Background: an air cylinder's rod passes out of both ends. This rear half joins the front half through the piston and carries a stop nut that limits the stroke. 10,000 a year.

From the piston's rear bearing face, positive to the rear:
- Piston: 14 mm bore from 0 to −30. An O-ring, 11.5 × 1.5, must seal between its two sides.
- Front rod: 14 mm bore to −38, then M12 × 1.25 to −59. The joint takes 25 N m, applied from the rear end.
- Seal and bush for a 20 mm rod; at full stroke the cap's boss ends at 146.5.
- Stop nut: 68 mm long, M16 × 1.5 in its last 20.5 mm, bored 20.5 mm before that. Its face, which carries a 5 mm thick bumper bored 23 mm, sits at 152.5 when set back. It must come 51 mm forward, then stop on the rod; blows on it reach 4.4 kN.
- Lock nut behind it, 8 mm thick, 50 N m.

The seal must never meet a thread, so the rod keeps its full diameter to 147.5 mm, 1 mm outside the boss at full stroke. A cone ends it at 149, and the nut's inner step stops on that shoulder after 51 mm. The M16 tail runs on to 228.5, flush with the lock nut when set back.

I turn the rod from C45, then grind and hard chrome the running length. The pilot, 13.97 mm, is cut in the same chucking so that both rods line up; the O-ring lies in a groove on it. The smallest section is the stud's 10.2 mm relief: 25 N m gives 10.4 kN, or 127 MPa, well above the 4.4 kN blows.

To tighten the joint, the tail has a broached socket for an 8 mm key, 8 deep. It hollows the thread under the lock nut, where 50 N m pulls 15.6 kN on about 110 mm²: 142 MPa, still well below yield.

The model, in CadQuery:

```python
"""Rear rod. z = 0 is the shoulder that bears on the piston."""

import math
import cadquery as cq

STROKE = 100
OUT = 10
STOP_GAP = STROKE + 1  # bumper to rear boss, with the rod retracted and the stop nut right back
LEAD_ANGLE = 20
EDGE = 0.5  # broken edges and lead-in chamfers
CAP_T = 27.5
BOSS_L = 15
SPIGOT_L = 8
NOSE_L = 2.5
GASKET_H = 3.5
PISTON_W = 20
WEB = 30  # between the rods' shoulders
ROD_D = 20
ROD_PLAY = 0.07  # ground this much under size: f7 once it is chromed
ROD_LEAD = 1.5  # lead-in for the rod seals and the rod O-ring
END_M = 16
END_EDGE = 1.2
RELIEF_D, RELIEF_W = 13.8, 2.5
PILOT_D, PILOT_PLAY, PILOT_L = 14, 0.03, 8  # centres piston and front rod; pilot and bore are bare of chrome
ROD_GROOVE_D, ROD_GROOVE_W, ROD_GROOVE_AT = 11.6, 2, 6  # for the O-ring between the piston's two sides, on the pilot, ahead of the shoulder
STUD_M = 12
STUD_L = 18
STUD_EDGE = 1
STUD_RELIEF_D = 10.2
DRILL_POINT = 140
CENTRE_DEPTH, CENTRE_ANGLE = 3, 60  # centre hole in the rear rod's stud
KEY_AF, KEY_DEPTH = 8.1, 8  # socket in the tail for an 8 mm hexagon key to ISO 2936, which tightens the rod joint
KEY_DRILL, KEY_DRILL_DEPTH, KEY_MOUTH = 8.2, 13, 9.6  # its mouth is the tail's centre hole
JAM_T = 8
STOP_L = 68
BUMPER_T = 5
BARREL_L = STROKE + PISTON_W + 2 * (SPIGOT_L - NOSE_L + GASKET_H)
BODY_L = BARREL_L + 2 * CAP_T
SPIGOT_END = CAP_T + SPIGOT_L
NOSE_AT = SPIGOT_END - NOSE_L
PISTON_X = BODY_L - NOSE_AT - GASKET_H - PISTON_W / 2 - OUT
STOP_X = BODY_L + BOSS_L + STOP_GAP + BUMPER_T - OUT
SHOULDER_AHEAD = BUMPER_T - ROD_LEAD  # of the stop nut's face: the rod's full diameter ends at the bumper's face
REAR_ROD_L = STOP_X - SHOULDER_AHEAD - PISTON_X - WEB / 2  # between its shoulders
SHANK_L = WEB + PILOT_L - EDGE
TAIL_L = SHOULDER_AHEAD + STOP_L + JAM_T


def slope(length, angle=LEAD_ANGLE):
    """What a cone of that half angle gains in diameter over a length."""
    return 2 * length * math.tan(math.radians(angle))


def half_section(*corners):
    """A sketch to revolve about z, from corners given as (diameter, z)."""
    return cq.Workplane("XZ").polyline([(d / 2, z) for d, z in corners]).close()


d, pilot = ROD_D - ROD_PLAY, PILOT_D - PILOT_PLAY
stud_end = -SHANK_L - STUD_L
tail_end = REAR_ROD_L + TAIL_L
groove_start = -ROD_GROOVE_AT - ROD_GROOVE_W / 2
groove_end = groove_start + ROD_GROOVE_W

rod = half_section(
    # stud, with its centre hole
    (0, stud_end + CENTRE_DEPTH),
    (slope(CENTRE_DEPTH, CENTRE_ANGLE / 2), stud_end),
    (STUD_M - 2 * STUD_EDGE, stud_end),
    (STUD_M, stud_end + STUD_EDGE),
    (STUD_M, -SHANK_L - RELIEF_W),
    (STUD_RELIEF_D, -SHANK_L - RELIEF_W),
    (STUD_RELIEF_D, -SHANK_L),
    # pilot, with the O-ring groove
    (pilot - slope(ROD_LEAD), -SHANK_L),
    (pilot, ROD_LEAD - SHANK_L),
    (pilot, groove_start),
    (ROD_GROOVE_D, groove_start),
    (ROD_GROOVE_D, groove_end),
    (pilot, groove_end),
    (pilot, 0),
    # rod
    (d - 2 * EDGE, 0),
    (d, EDGE),
    (d, REAR_ROD_L - ROD_LEAD),
    (d - slope(ROD_LEAD), REAR_ROD_L),
    # the tail, for stop nut and lock nut
    (RELIEF_D, REAR_ROD_L),
    (RELIEF_D, REAR_ROD_L + RELIEF_W),
    (END_M, REAR_ROD_L + RELIEF_W),
    (END_M, tail_end - END_EDGE),
    (END_M - 2 * END_EDGE, tail_end),
    (0, tail_end),
).revolve(360, (0, 0), (0, 1))

# Hexagon socket in the tail, over a drilling that takes the broach's chips
drilling = half_section(
    (0, tail_end),
    (KEY_MOUTH, tail_end),
    (KEY_DRILL, tail_end - (KEY_MOUTH - KEY_DRILL) / slope(1, CENTRE_ANGLE / 2)),
    (KEY_DRILL, tail_end - KEY_DRILL_DEPTH),
    (0, tail_end - KEY_DRILL_DEPTH - KEY_DRILL / slope(1, DRILL_POINT / 2)),
).revolve(360, (0, 0), (0, 1))
socket = (
    cq.Workplane("XY")
    .workplane(offset=tail_end)
    .polygon(6, KEY_AF / math.cos(math.radians(30)))
    .extrude(-KEY_DEPTH)
)

result = rod.cut(drilling).cut(socket)
```
